We need the long member of a quadcopter's rear arm, 800 a year. Distances run outward from the arm's pivot; heights are from the arm's centre line.

At the inner end a root reaches in: a spine 13.7 mm wide and a web 31.2 high, with a shoulder at 28 mm and M2.5 cross screws at 33.5 and 57. At the outer end sits a motor mount with a bar 13.7 wide and 9 high, screws at 309.5 and 334.5. The motor's axis is at 369.5; the motor is 44.5 mm across and begins 8.5 mm below the centre line.

A speed controller, 60 x 24 x 9 mm, lies inside from 62 mm and must shed its heat. Folded, the arm lies between plates 17.4 mm below and 17.6 above, and rests on a post 8 mm to the side.

The rotor lifts with 18.5 N; a knock may add 16 N sideways. Propeller air flows down past the arm.

The plates limit the height, the stop post fixes the half width at 8 mm, and the air wants a narrow body. That gives an upright oval of 34 x 16 mm. With a 1 mm wall the inside is 14 mm wide, so the screws draw the flat sides 0.15 mm each onto root and mount.

Full thrust gives 18.5 N x 341.5 mm / 598 mm3 = 11 MPa and a bend of about 0.35 mm. The knock gives 5.4 N m / 382 mm3 = 14 MPa at the first cross hole. Stiffness matters more than strength, so 6061-T6 will do, and it carries the controller's heat to the air.

The piece is profile sawn to 316 mm, about 71 g. It ends 25.5 mm before the motor's axis, because its lowest quarter hangs beside the motor; 3.2 mm remain between them. Four 2.7 mm cross holes lie at mid-height, where lift causes no bending stress.

The part in CadQuery (millimetres):

```python
"""Rear tube. x = 0 is its inner end, 28 mm outward from the arm's pivot; z = 0 is the arm's centre line."""

import cadquery as cq

REAR_REACH = 419.5
REAR_LOCK = 66
LOCK_AT = 16  # each arm turns on a post so far inboard of its thumb screw
REAR_PIVOT = REAR_LOCK - LOCK_AT
CLEAR = {2.5: 2.7, 3: 3.2}
TUBE_H, TUBE_W, TUBE_WALL = 34, 16, 1
TUBE_START, TUBE_SHORT = 28, 25.5  # from the pivot; before the motor's axis
ROOT_SCREWS, TIP_SCREWS = (33.5, 57), (-35, -60)


def tube_length(span):
    return span - TUBE_START - TUBE_SHORT


def tube_holes(span):
    return [x - TUBE_START for x in (*ROOT_SCREWS, *(span + x for x in TIP_SCREWS))]


def tube_section():
    return (
        cq.Workplane("YZ")
        .slot2D(TUBE_H, TUBE_W, 90)
        .slot2D(TUBE_H - 2 * TUBE_WALL, TUBE_W - 2 * TUBE_WALL, 90)
    )


span = REAR_REACH - REAR_PIVOT

holes = (
    cq.Workplane("XZ")
    .pushPoints([(x, 0) for x in tube_holes(span)])
    .circle(CLEAR[2.5] / 2)
    .extrude(TUBE_W, both=True)
)

result = tube_section().extrude(tube_length(span)).cut(holes)
```
